Cables and air hoses rise through the middle of a robot's base axis, inside a chamber full of grease. A fixed sleeve must keep the two apart.

All heights are in mm above the underside of the base's deck, where the part is fastened.

- Deck: a bore of 60, 25 long; four M4 threads on a 74 circle; a groove for a 2 mm O-ring round the bore, 65.6 across and open downward.
- Below the deck a grease fitting begins 43 from the axis.
- Above it, a gear shaft with a bore of 64 turns round the part at up to 1,230 rpm.
- A lip seal for a 60 shaft runs on it from 148 to 156, at up to 34 rpm. It is slid on from above.
- The top end may lie between 158 and 166; a plastic bush is pressed into it.
- Inside: a bundle 44 across that twists by ±170°. The bush takes 2 of wall. From below, the bundle comes in out of a loop that moves as it twists.
- Needed: 1,500 a year.

The room is tight on both sides. Outside, the lip seal fixes 60 mm and the gear shaft leaves 2 mm round it. Inside, the 44 mm bundle must still pass once the bush is in. A bore of 54 mm leaves a 3 mm wall and 50 mm through the bush, so the bundle has 3 mm all round to shift as it twists.

Steel C45 is stiff enough at that wall and, at 34 rpm, hard enough as the seal's track. The tube is turned in one piece with its flange, which avoids a joint in the grease. The seal's track is then plunge-ground to Ra 0.2 to 0.8, as the spiral that turning leaves can carry grease past the lip, and the tube is blackened.

The flange is 84 mm across and 5 mm thick. It covers the O-ring's groove, takes four 4.5 mm holes on the 74 mm circle, and stops 1 mm short of the grease fitting. The body is 0.08 mm under 60, to slide into the deck's bore. It ends at 162 mm, 6 mm above the seal.

Two edges need more than the usual 0.6 mm chamfer. It would narrow the top end only to 58.7 mm, but a lip seal for a 60 mm shaft needs about 56 mm to start on; the lip could catch and fold over. So the last 5 mm taper to 56 mm. The taper begins 1 mm above the seal and leaves a rim of 0.4 mm outside the bore's own chamfer. At the lower mouth the moving bundle would chafe on so small a chamfer, so that edge has a 3 mm radius, which stays 3.5 mm clear of the screw heads.

The model, in build123d:

```python
"""J1 cable tube."""

import math
from collections import namedtuple
from build123d import *

STOCK = 3  # on cast faces that are machined
LEAD = 0.6  # lead-in chamfer of seats and spigots
PLAY = 0.08
DOWEL_ROOM = 1  # a dowel's slot is this much longer than wide
Thread = namedtuple("Thread", "pitch core clear head key")
METRIC = {3: Thread(0.5, 2.5, 3.4, 5.5, 2.5), 4: Thread(0.7, 3.3, 4.5, 7, 3), 5: Thread(0.8, 4.2, 5.5, 8.5, 4),
          6: Thread(1, 5, 6.6, 10, 5), 8: Thread(1.25, 6.8, 9, 13, 6), 10: Thread(1.5, 8.5, 11, 16, 8),
          12: Thread(1.75, 10.2, 13.5, 18, 10), 16: Thread(2, 14, 18, 24, 14)}
FINE = 1  # pitch of grease ports, air fittings and plugs
Tube = namedtuple("Tube", "d bore long flange thick pcd")
TUBE1 = Tube(60, 54, 162, 84, 5, 74)
SEAL_TAPER = (56, 5)  # on which the lip seal starts: diameter at the tube's end, and length
TUBE_MOUTH = 3  # radius on which the moving bundle enters


def sin(angle):
    return math.sin(math.radians(angle))


def cos(angle):
    return math.cos(math.radians(angle))


def tan(angle):
    return math.tan(math.radians(angle))


X, Y, Z = Vector(1, 0, 0), Vector(0, 1, 0), Vector(0, 0, 1)


def facing(normal, x=0, y=0, z=0, along=None):
    """The plane at x, y, z that looks along normal; its own x is X (Y if it looks along X) unless told."""
    return Plane((x, y, z), x_dir=along or (Y if abs(normal.X) > 0.99 else X), z_dir=normal)


def circle_of(pcd, count, start=None):
    """A bolt circle; it straddles the x axis unless told."""
    start = 180 / count if start is None else start
    return [(pcd / 2 * cos(start + k * 360 / count), pcd / 2 * sin(start + k * 360 / count)) for k in range(count)]


def contour(points):
    """A sketch through corners (x, y); a third number rounds that corner."""
    with BuildSketch() as sketch:
        with BuildLine():
            Polyline(*[p[:2] for p in points], close=True)
        make_face()
        for x, y, radius in (p for p in points if len(p) > 2):
            fillet(sketch.vertices().sort_by_distance((x, y, 0))[0], radius)
    return sketch.sketch


def turned(points, at=Plane.XY):
    """A solid round the plane's normal through corners (diameter, height); a third number rounds that corner."""
    with BuildPart() as solid:
        revolve(at * (Plane.XZ * contour([(p[0] / 2, *p[1:]) for p in points])), axis=Axis(at.origin, at.z_dir))
    return solid.part


def slab(at, wide, high, radius, thick, draft=0):
    """A rounded plate on a plane. With a negative thickness it is a pad that lies behind its face and widens by the draft."""
    grow = -thick * tan(draft)
    with BuildPart() as solid:
        with BuildSketch(at):
            RectangleRounded(wide, high, radius)
        if draft:
            with BuildSketch(at.offset(thick)):
                RectangleRounded(wide + 2 * grow, high + 2 * grow, radius + grow)
            loft(ruled=True)
        else:
            extrude(amount=thick)
    return solid.part


def stepped(start, steps, inside=False):
    """The corners of a turned face through steps (diameter, end), with a lead-in on each edge that stands out."""
    way, points = (1 if inside else -1), []
    for k, (d, end) in enumerate(steps):
        first = d and (k == 0 or way * (steps[k - 1][0] - d) > 2 * LEAD)
        last = d and (k == len(steps) - 1 or way * (steps[k + 1][0] - d) > 2 * LEAD)
        points += [(d + way * 2 * LEAD, start), (d, start + LEAD)] if first else [(d, start)]
        points += [(d, end - LEAD), (d + way * 2 * LEAD, end)] if last else [(d, end)]
        start = end
    return points


Turning = namedtuple("Turning", "start outside inside mouth", defaults=(0,))


def bore_of(turning):
    """The corners of its bore; mouth is a radius in place of the first lead-in."""
    points = stepped(turning.start, turning.inside, True)
    return [(points[1][0], turning.start, turning.mouth), *points[2:]] if turning.mouth else points


def blank(turning):
    return turned(stepped(turning.start, turning.outside) + bore_of(turning)[::-1])


Land = namedtuple("Land", "name at wide long high", defaults=(STOCK + 1,))
Pocket = namedtuple("Pocket", "name at wide long radius high")
Seat = namedtuple("Seat", "name at d high cored fit spigot", defaults=(0, False, 0))
Undercut = namedtuple("Undercut", "name at d high fit spigot", defaults=(False, 0))
Slot = namedtuple("Slot", "name at long d high")
DowelSlot = namedtuple("DowelSlot", "name at d high")
Holes = namedtuple("Holes", "name at spots kind d deep over", defaults=(0,))


def tapping(cut):
    """Pitch, tap drill and drilled depth of tapped holes."""
    pitch, core = (FINE, cut.d - FINE) if cut.kind == "fine" else METRIC[cut.d][:2]
    return pitch, core, cut.deep + 2 * pitch


def cutters(cut):
    """The metal that one feature takes away."""
    if isinstance(cut, Land):
        return [slab(cut.at, cut.wide, cut.long, 1, cut.high)]
    if isinstance(cut, Pocket):
        return [slab(cut.at, cut.wide, cut.long, cut.radius, cut.high)]
    if isinstance(cut, Slot):
        return [slab(cut.at, cut.long + cut.d, cut.d, cut.d / 2 - 0.01, cut.high)]
    if isinstance(cut, DowelSlot):
        with BuildPart() as slot:
            with BuildSketch(cut.at):
                SlotCenterToCenter(DOWEL_ROOM, cut.d)
            extrude(amount=cut.high)
        return [slot.part]
    if isinstance(cut, (Seat, Undercut)):
        wall = [(cut.d, cut.high - LEAD), (cut.d + 2 * LEAD, cut.high)] if cut.fit else [(cut.d, cut.high)]
        middle = [(cut.spigot - 2 * LEAD, cut.high), (cut.spigot, cut.high - LEAD)] if cut.spigot else [(0, cut.high)]
        return [turned([(cut.spigot, 0), (cut.d, 0), *wall, *middle], cut.at)]
    floor = [(0, -cut.deep)]
    if cut.kind in ("tap", "fine"):
        _, core, drilled = tapping(cut)
        floor = [(core, -cut.deep), (core, -drilled), (0, -drilled)]
    return pattern(turned([(0, cut.over), (cut.d, cut.over), (cut.d, -cut.deep), *floor]), cut.spots, cut.at)


def pattern(solid, spots, at=Plane.XY):
    return [at.location * Pos(x, y) * solid for x, y in spots]


def machined(cuts):
    return [solid for cut in cuts for solid in cutters(cut)]


def tube_turning(tube):
    return Turning(-tube.thick, [(tube.flange, 0), (tube.d - PLAY, tube.long)], [(tube.bore, tube.long)], TUBE_MOUTH)


def tube_blank(turning):
    """A blank with the seal's taper in place of the chamfer round its top end."""
    end, long = SEAL_TAPER
    *outside, (d, _), (_, top) = stepped(turning.start, turning.outside)
    return turned([*outside, (d, top - long), (end, top), *bore_of(turning)[::-1]])


def tube_cuts(tube):
    return [Holes("flange screws", facing(-Z, z=-tube.thick), circle_of(tube.pcd, 4), "drill", METRIC[4].clear, tube.thick + 1)]


turning = tube_turning(TUBE1)
cuts = tube_cuts(TUBE1)

with BuildPart() as piece:
    add(tube_blank(turning))
    add(machined(cuts), mode=Mode.SUBTRACT)

result = piece.part
```
